Thin sheet covers close the sides of a pasta machine, each held by a single M3 × 6 countersunk screw. Design the post that takes this screw. Four go into each machine, so we need 200,000 a year.

Measure from the inner face of the steel plate that carries the post. The plate is 1.2 mm thick and may be pierced. Behind it only 1.2 mm is free, because a moving strip passes there. The cover's outer face lies 16.2 mm out. The cover is 0.6 mm thick and has a 90° dimple round its screw hole, 6.9 mm across at the outer face and 1.65 mm deep. The screw head sits 0.3 mm below the outer face.

The post must locate the cover sideways and stay put when the screw is tightened or undone by hand. It works in a dry kitchen, behind the cover.

At 200,000 a year, cold heading makes this shape with almost no waste. I choose C10C steel, which heads and rivets well, and plate it with zinc.

A 4 mm tail passes through the plate and is riveted to a head 6 mm across and 1 mm thick, inside the 1.2 mm that is free. The 6 mm body forms the shoulder on the other side.

The post ends 14.7 mm out. Its mouth is sunk at 90° to match the underside of the cover's dimple. The cover therefore seats on the cone, which centres it, and its flat face stays 0.9 mm clear of the post's end.

The M3 thread starts at the bottom of the cone, 13.95 mm out, and is 5 mm deep. The screw's tip reaches 9.9 mm, so about 4 mm of thread engages. The drilled hole goes 1.5 mm deeper than the thread, for the tap.

CAD program (CadQuery, mm):

```python
"""Cover post. Riveted into a plate and tapped M3; its countersunk mouth backs the cover's dimple."""

from math import radians, tan
import cadquery as cq

PLATE_T = 1.2
COVER_T = 0.6
COVER_OUT = 16.2
DIMPLE_D = 6.9
DIMPLE_DEEP = 1.65
POST_D, POST_TAIL, POST_L, POST_TAP, POST_DRILL = 6, 4, 14.7, 5, 6.5
POST_FLOOR = COVER_OUT - COVER_T - DIMPLE_DEEP
RIVET_T = 1


def dimple(z, inset):
    """The countersunk seat of a cover screw; it nests in the mouth of the post."""
    deep, r = DIMPLE_DEEP, DIMPLE_D / 2 + inset * tan(radians(22.5))
    return cq.Workplane(obj=cq.Solid.makeCone(r - deep, r, deep, pnt=cq.Vector(0, 0, z)))


riveted = True

tail = RIVET_T if riveted else RIVET_T * (POST_D / POST_TAIL) ** 2
floor = cq.Workplane("XY", origin=(0, 0, POST_FLOOR))

post = (
    cq.Workplane("XY")
    .circle((POST_D if riveted else POST_TAIL) / 2)
    .extrude(-tail)
    .union(cq.Workplane("XY").circle(POST_TAIL / 2).extrude(PLATE_T))
    .union(
        cq.Workplane("XY", origin=(0, 0, PLATE_T))
        .circle(POST_D / 2)
        .extrude(POST_L - PLATE_T)
    )
    .cut(dimple(POST_FLOOR, COVER_T))
    .cut(floor.circle(1.5).extrude(-POST_TAP))
    .cut(floor.circle(1.25).extrude(-POST_DRILL))
)

result = post
```
